An oil bottle's pouring outlet opens and shuts by tilt alone, through this flap. Datum: its pin, ø1.5, across the head; x rearward, z up; mm.

- Cheeks hold the pin, with inner faces at |y| 9.1 or more.
- Finish flush with the head: top at z 5, front a cylinder of radius 36.5 about x 7. The opening is 18.6 wide, round below, with its lowest point at z −12.2, and ends behind at x 11.
- Upright, rest a silicone plug on the spout at x −18.5, z −4. The plug is 7 tall, with a ø5.3 hole, 5 deep, in its top.
- Stay shut to 25 degrees of forward tilt and pour by 60. A steel slug, ø7 × 17.5, 5.3 g, is available.
- Fixed ribs at x −9.7, beyond |y| 7.7 and up to z −4, limit the swing to 55 degrees.
- A lock bolt comes from behind and pushes up at z −4, x 9.5, with 4 N. With the flap open, it must be blocked.
- 200,000 a year.

Tilt works the flap only if its centre of mass lies ahead of the pin and below it. The lid reaches forward, which keeps it shut; the slug supplies the depth. I hang it 7 mm below the pin and 1.8 mm behind, pressed into two hangers 2.2 mm thick. I estimate that the flap starts to open at about 38 degrees, to be tested. The hangers' round ends, 5 mm in radius, meet the ribs at 55 degrees, where the weight still pulls the flap shut once the bottle is upright.

The lid is PP, with a 2 mm top and a front slightly thinner towards its lower edge. The hangers run forward as ribs and stiffen it.

A hollow stud of ø5.6 mm with a small bead holds the plug; its bore keeps the wall near 1.2 mm. Behind the pin, a narrow spur reaches down to z −4 for the bolt. When the flap opens, spur and tail dip into the bolt's way. Side pins in the mould form the holes for pin and slug.

CAD program (CadQuery, mm):

```python
"""Flap. About its pin."""

from math import radians, tan
import cadquery as cq

WALL = 2
DRAFT = 0.6
TIGHT = 0.04
SLOPE = tan(radians(DRAFT))
BEAD = 0.4
HEAD_R = 36.5
HEAD_H = 56
FLAP_HALF = 9.1
FLAP_Z = 39.5
CEILING = HEAD_H - WALL
PIVOT_X = -7
LIP_X = -31
MOUTH_L = 11
FLAP_PIN_Z = 51
FLAP_PIN = 1.5
FLAP_TAIL = 10
SPUR_DROP = 4
WEIGHT_AT = (1.8, -7)
WEIGHT_D = 7
HANGER_R = 5
STUD_R = 2.8
STUD_BORE_R = 1.6
STUD_L = 5
MOUTH_X = LIP_X + MOUTH_L / 2


def turned(*profile):
    """A body of revolution about z through (r, z)."""
    return cq.Workplane("XZ").polyline(profile).close().revolve(360, (0, 0, 0), (0, 1, 0))


def wedge(half, z, slope=SLOPE, reach=120):
    """A slab about y = 0 that is 2 x half wide at height z and widens upward."""
    low, high = half - reach * slope, half + reach * slope
    return (
        cq.Workplane("YZ")
        .polyline([(-low, z - reach), (low, z - reach), (high, z + reach), (-high, z + reach)])
        .close()
        .extrude(reach, both=True)
    )


def u_shape(half, bottom):
    """A drafted U through the front of the head, open at the top."""
    centre, top = bottom + half, HEAD_H + 1
    mouth = half + (top - centre) * SLOPE
    return (
        cq.Workplane("YZ", origin=(-HEAD_R - 1, 0, 0))
        .moveTo(half, centre)
        .lineTo(mouth, top)
        .lineTo(-mouth, top)
        .lineTo(-half, centre)
        .threePointArc((0, bottom), (half, centre))
        .close()
        .extrude(10)
    )


x, z = WEIGHT_AT
under = CEILING - FLAP_PIN_Z
to_pin = (-PIVOT_X, 0, -FLAP_PIN_Z)
sides = wedge(FLAP_HALF - 0.1, FLAP_Z + FLAP_HALF - 0.1 - FLAP_PIN_Z)

head = (
    turned(
        (0, CEILING),
        (HEAD_R - WALL, CEILING),
        (HEAD_R - WALL + 0.16, FLAP_Z),
        (HEAD_R - 0.18, FLAP_Z),
        (HEAD_R, HEAD_H),
        (0, HEAD_H),
    )
    .edges(cq.selectors.RadiusNthSelector(0))
    .fillet(0.6)
    .translate(to_pin)
)
tail = cq.Workplane("XY", origin=(-25, 0, under)).box(
    FLAP_TAIL + 25, 30, WALL, centered=(False, True, False)
)
outline = u_shape(FLAP_HALF - 0.1, FLAP_Z).translate(to_pin).union(tail).intersect(sides)

# hangers for pin and weight, which run forward as stiffening ribs
front = WALL - HEAD_R - PIVOT_X
hangers = (
    cq.Workplane("XZ")
    .moveTo(x + HANGER_R, z)
    .lineTo(FLAP_TAIL - 1, under)
    .lineTo(front, under)
    .lineTo(front, under - 1)
    .lineTo(-4, -1.5)
    .lineTo(x - HANGER_R, z)
    .threePointArc((x, z - HANGER_R), (x + HANGER_R, z))
    .close()
    .moveTo(0, 0)
    .circle(FLAP_PIN / 2 + 0.1)
    .moveTo(x, z)
    .circle(WEIGHT_D / 2 - TIGHT)
    .extrude(10, both=True)
    .intersect(sides)
    .cut(wedge(FLAP_HALF - 2.4, 0, -SLOPE))
)

# the bolt presses up under this spur; while the flap is open, spur and tail stand in its way
spur = (
    cq.Workplane("XZ")
    .polyline([
        (FLAP_TAIL - 7, under),
        (FLAP_TAIL - 3, -SPUR_DROP),
        (FLAP_TAIL - 0.1, -SPUR_DROP),
        (FLAP_TAIL, under),
    ])
    .close()
    .extrude(1, both=True)
    .intersect(wedge(0.7, 0))
)

stud_at = (MOUTH_X - PIVOT_X, 0, under)
stud = turned(
    (STUD_BORE_R, 0), (STUD_BORE_R + 0.1, -STUD_L), (STUD_R, -STUD_L), (STUD_R + 0.05, 0)
).translate(stud_at)
# a retaining ring that stands out, round so that it strips from its mould
bead = cq.Workplane(
    obj=cq.Solid.makeTorus(STUD_R + 0.2 - BEAD, BEAD, cq.Vector(0, 0, 0.8 - STUD_L), cq.Vector(0, 0, 1))
).translate(stud_at)

result = head.intersect(outline).union(hangers).union(spur).union(stud).union(bead)
```
